This housing section holds a micro servo's motor, angle sensor and gear axles, between covers at heights 4.8 and 15.2 mm; it must pass a 23.5 x 12.5 mm opening. Along its centreline, from the middle, stand the motor at x = -6.14 (10 mm round, 8 mm over flats, 12 mm long, front face at height 14.6, 4 mm bush), a 1 mm gear pin at -0.42 (foot at 12.9) and the sensor at 5.6 (9.2 mm over flats, top at 13.6, 1.2 mm shaft, clips 2 mm wide and 0.45 mm thick with inner faces at y = ±3.9 and 0.35 mm barbs hooking inwards at 15.75, legs down at x = -0.9, y = 0 and ±2.5). A 10.04 mm wheel turns on the pin from height 15.55, and another gear rests at 16.65 round the shaft. The upper cover's opening is 21.4 x 10.4 mm, the lower cover's lip is 22.08 x 11.08 mm and reaches 0.6 mm up into this part, and four 1.2 mm screws pass at (±10.2, ±4.7), each in a column of 1.4 mm radius that opening and lip go round. Axes must lie within 0.02 mm; the shaft presses with 13 N, up to 50 °C; 30,000 a year.

Three axes within 0.02 mm call for one piece with a bore for each. I injection mould it in PA6-GF30, with the three axis pins in the same half of the tool.

A 1.1 mm deck crosses the case. The motor and sensor enter from below, the gears from above. The deck rises 0.5 mm above the seam as a spigot for the upper cover.

- **Shaft:** a boss below and a 3.2 mm post above lengthen its bore to 3.05 mm, of which 2.75 mm bears, above a 0.3 mm lead-in. The post is cut open on one side to clear the wheel on the pin, and carries the gear at 16.65.
- **Pin:** a blind bore of 0.988 mm, 2.65 mm deep, gives a light press.
- **Wheel:** it runs in a 0.3 mm relief, on a small boss.
- **Motor:** the pocket has draft up to a straight 3 mm seat. Four crush ribs there take up 0.06 mm a side on the flats, which carry the torque.
- **Sensor:** four ramped ribs grip its flats, windows in the deck pass its clips, and a window in the partition passes its legs.

The outside widens 0.09 mm a side towards the bottom for draft, to 23.18 x 12.18 mm, which still passes the opening.

The model, in CadQuery:

```python
"""Middle case.

Gear A is the wheel on the pin, gear B the gear round the sensor's shaft; that shaft turns with the servo's output, on the same axis.
"""

from math import radians, tan
import cadquery as cq

LENGTH, WIDTH, CORNER_R = 23, 12, 0.6
LOWER_SEAM = 4.8
UPPER_SEAM = 15.2
DRAFT = 0.5
FLARE = (UPPER_SEAM - LOWER_SEAM) * tan(radians(DRAFT))  # each side of the middle case widens so much towards the base
SEAM_BREAK = 0.15
WALL = 1.0
GEAR_WALL = 0.8
LIP_WALL, LIP_H, LIP_PLAY, SPIGOT_PLAY = 0.5, 0.6, 0.05, 0.02  # stepped lips of both seams, play a side
LEAD_IN, SMALL_LEAD_IN, INSIDE_R = 0.3, 0.15, 0.25
DECK_UNDER, DECK_TOP = 14.6, 15.7
CRUSH_RIB_D, CRUSH_RIB_L, CRUSH = 0.3, 1.1, 0.06  # ribs that flatten to take up a fit
# module, pinion, wheel, shift, pinion addendum, wheel addendum; the last three in modules: pinions are shifted out, wheels in
STAGES = [(0.2, 8, 49, 0.45, 1.37, 0.6), (0.25, 9, 39, 0.5, 1.42, 0.65), (0.3, 10, 30, 0.25, 1.3, 0.75), (0.4, 7, 23, 0.3, 1.27, 0.55)]
CENTRE_PLAY = 0.02
CENTRES = [module * (pinion + wheel) / 2 + CENTRE_PLAY for module, pinion, wheel, *_ in STAGES]
OUTPUT_X = 5.6
PIN_X = OUTPUT_X - CENTRES[-1]
MOTOR_X = PIN_X - CENTRES[0]
GAP, END_PLAY = 0.2, 0.05  # between faces that pass each other; between faces that may rub
PIN_FLOAT = 0.1
RUN_PLAY, SEAT_PLAY = 0.04, 0.02
PIN_PRESS = 0.012
FACE_A = 0.8
DECK_RELIEF, DECK_RELIEF_MOUTH, PIN_BOSS_H = 0.3, 6, 0.15
GEAR_A_Z = DECK_TOP - DECK_RELIEF + PIN_BOSS_H
GEAR_B_Z = GEAR_A_Z + FACE_A + PIN_FLOAT + GAP
PIN_D = 1
PIN_Z = 12.9
PIN_BOSS_D = 2.7
PIN_BOSS_Z = 12.1
POST_D, POST_FLAT = 3.2, 0.35
SCREW_X, SCREW_Y = 10.2, 4.7
SCREWS = [(sx * SCREW_X, sy * SCREW_Y) for sx in (-1, 1) for sy in (-1, 1)]
SCREW_CLEAR_D = 1.4
COLUMN_R = 1.4
MOTOR_D = 10
MOTOR_FLATS = 8
MOTOR_BUSH_D = 4
MOTOR_SEAT_L, MOTOR_PLAY, MOTOR_RIB_PITCH = 3, 0.1, 4
POT_FLATS = 9.2
POT_SHAFT_D = 1.2
POT_SEAT_D, POT_SEAT_Z = 4, 13.6
POT_RIB_PITCH, POT_RIB_W, POT_RIB_L, POT_RIB_RAMP, POT_GRIP = 3.2, 0.5, 2.6, 1.2, 0.02
CLIP_Y = 3.9
CLIP_W = 2
CLIP_T = 0.45
CLIP_BARB = 0.35
LEG_PITCH = 2.5


def level(z, x=0):
    return cq.Workplane("XY", origin=(x, 0, z))


def room(length, width, column_r):
    """The inside of a case part: a rectangle less the four screw columns."""
    return cq.Sketch().rect(length, width).push(SCREWS).circle(column_r, mode="s")


def bore(d, mouth, end, lead_in):
    """A round hole on the z axis from its chamfered mouth to its end."""
    way = 1 if end > mouth else -1
    return (
        cq.Workplane("XZ")
        .polyline([(0, mouth), (d / 2 + lead_in, mouth), (d / 2, mouth + way * lead_in), (d / 2, end), (0, end)])
        .close()
        .revolve(360, (0, 0, 0), (0, 1, 0))
    )


def pocket(plane, outline, depth, draft=DRAFT):
    """A drafted pocket whose floor meets its walls in a radius."""
    return plane.placeSketch(outline).extrude(depth, taper=draft).faces(">Z").edges().fillet(INSIDE_R)


def wheel_tip_r(stage):
    module, _, wheel, *_, wheel_addendum = stage
    return module * (wheel / 2 + wheel_addendum)


def motor_outline(d, flats):
    return cq.Sketch().circle(d / 2).rect(flats, 2 * d, mode="i")


depth, seat_z = DECK_UNDER - LOWER_SEAM, DECK_UNDER - MOTOR_SEAT_L
pocket_play = MOTOR_PLAY + 2 * (seat_z - LOWER_SEAM) * tan(radians(DRAFT))
partition_x = MOTOR_X + MOTOR_FLATS / 2 + WALL

case = (
    level(LOWER_SEAM)
    .placeSketch(cq.Sketch().rect(LENGTH + 2 * FLARE, WIDTH + 2 * FLARE).vertices().fillet(CORNER_R + FLARE))
    .extrude(UPPER_SEAM - LOWER_SEAM, taper=DRAFT)
    .faces(">Z").edges().chamfer(SEAM_BREAK / 2)
)

# the raised deck is the spigot for the top cover
deck = (
    level(UPPER_SEAM)
    .placeSketch(room(LENGTH - 2 * (GEAR_WALL + SPIGOT_PLAY), WIDTH - 2 * (GEAR_WALL + SPIGOT_PLAY), COLUMN_R + 2 * LIP_PLAY))
    .extrude(DECK_TOP - UPPER_SEAM)
    .faces(">Z").edges().chamfer(SMALL_LEAD_IN)
)
case = case.union(deck)

# gear B rests on a post, which backs the sensor's shaft against the tooth forces and is open towards gear A
case = case.union(level(DECK_TOP, OUTPUT_X).circle(POST_D / 2).extrude(GEAR_B_Z - DECK_TOP))

# gear A runs in a relief of the deck and rests on a boss
post_reach = OUTPUT_X - POST_FLAT - PIN_X
relief = (
    cq.Sketch()
    .circle(wheel_tip_r(STAGES[0]) + GAP)
    .rect(DECK_RELIEF_MOUTH, WIDTH)
    .push([(post_reach / 2, 0)])
    .rect(post_reach, POST_D + 2 * GAP)
    .clean()
)
case = case.cut(level(DECK_TOP - DECK_RELIEF, PIN_X).placeSketch(relief).extrude(GEAR_B_Z - DECK_TOP + DECK_RELIEF))
case = case.union(level(DECK_TOP - DECK_RELIEF, PIN_X).circle(PIN_BOSS_D / 2).extrude(PIN_BOSS_H))

# motor pocket, with a straight seat under the deck whose four crush ribs grip the can's flats
case = case.cut(
    level(LOWER_SEAM, MOTOR_X)
    .placeSketch(motor_outline(MOTOR_D + pocket_play, MOTOR_FLATS + pocket_play))
    .extrude(seat_z - LOWER_SEAM, taper=DRAFT)
)
case = case.cut(pocket(level(seat_z, MOTOR_X), motor_outline(MOTOR_D + MOTOR_PLAY, MOTOR_FLATS + MOTOR_PLAY), MOTOR_SEAT_L, 0))
case = case.union(
    level(DECK_UNDER, MOTOR_X)
    .rarray(MOTOR_FLATS + CRUSH_RIB_D - 2 * CRUSH, MOTOR_RIB_PITCH, 2, 2)
    .circle(CRUSH_RIB_D / 2)
    .extrude(-CRUSH_RIB_L)
)

# sensor room, and the window in the partition that the sensor's legs pass
sensor_room = (
    room(LENGTH + 2 * (FLARE - WALL), WIDTH + 2 * (FLARE - WALL), COLUMN_R)
    .push([(partition_x + LENGTH / 2, 0)])
    .rect(LENGTH, 2 * WIDTH, mode="i")
)
case = case.cut(pocket(level(LOWER_SEAM), sensor_room, depth))
case = case.cut(
    level(LOWER_SEAM, partition_x - WALL)
    .rect(3 * WALL, 2 * (LEG_PITCH + WALL))
    .extrude(PIN_BOSS_Z - LOWER_SEAM, taper=DRAFT)
)

# bosses under the deck: the pin's, and the output's lower bearing, on which the sensor seats
for x, d, z in ((PIN_X, PIN_BOSS_D, PIN_BOSS_Z), (OUTPUT_X, POT_SEAT_D, POT_SEAT_Z)):
    case = case.union(level(z, x).circle(d / 2).extrude(DECK_UNDER - z))

# four ramped ribs grip the sensor's flats beside its clips, so that it cannot turn
grip_y, wall_y, ramp_z = POT_FLATS / 2 - POT_GRIP, (WIDTH - WALL) / 2, DECK_UNDER - POT_RIB_L
for sx in (1, -1):
    for sy in (1, -1):
        case = case.union(
            cq.Workplane("YZ", origin=(OUTPUT_X + sx * POT_RIB_PITCH / 2, 0, 0))
            .polyline([(sy * grip_y, DECK_UNDER), (sy * grip_y, ramp_z), (sy * wall_y, ramp_z - POT_RIB_RAMP), (sy * wall_y, DECK_UNDER)])
            .close()
            .extrude(POT_RIB_W / 2, both=True)
        )

# rebate for the bottom cover's lip
case = case.cut(
    level(LOWER_SEAM)
    .placeSketch(room(LENGTH + 2 * (FLARE - LIP_WALL), WIDTH + 2 * (FLARE - LIP_WALL), COLUMN_R))
    .extrude(LIP_H + GAP)
)

# seats of the three axes, windows for the sensor's clips, screw holes
case = case.cut(bore(MOTOR_BUSH_D + SEAT_PLAY, DECK_UNDER, DECK_TOP, SMALL_LEAD_IN).translate((MOTOR_X, 0, 0)))
case = case.cut(bore(PIN_D - PIN_PRESS, GEAR_A_Z, PIN_Z, SMALL_LEAD_IN).translate((PIN_X, 0, 0)))
case = case.cut(bore(POT_SHAFT_D + RUN_PLAY, POT_SEAT_Z, GEAR_B_Z, LEAD_IN).translate((OUTPUT_X, 0, 0)))
window = CLIP_T + CLIP_BARB + 2 * END_PLAY
case = case.cut(
    level(DECK_UNDER, OUTPUT_X)
    .pushPoints([(0, side * (CLIP_Y - END_PLAY + window / 2)) for side in (1, -1)])
    .rect(CLIP_W + GAP, window)
    .extrude(DECK_TOP - DECK_UNDER)
)
case = case.cut(
    level(LOWER_SEAM)
    .pushPoints(SCREWS)
    .circle((SCREW_CLEAR_D + FLARE) / 2)
    .extrude(UPPER_SEAM - LOWER_SEAM, taper=DRAFT)
)

result = case
```
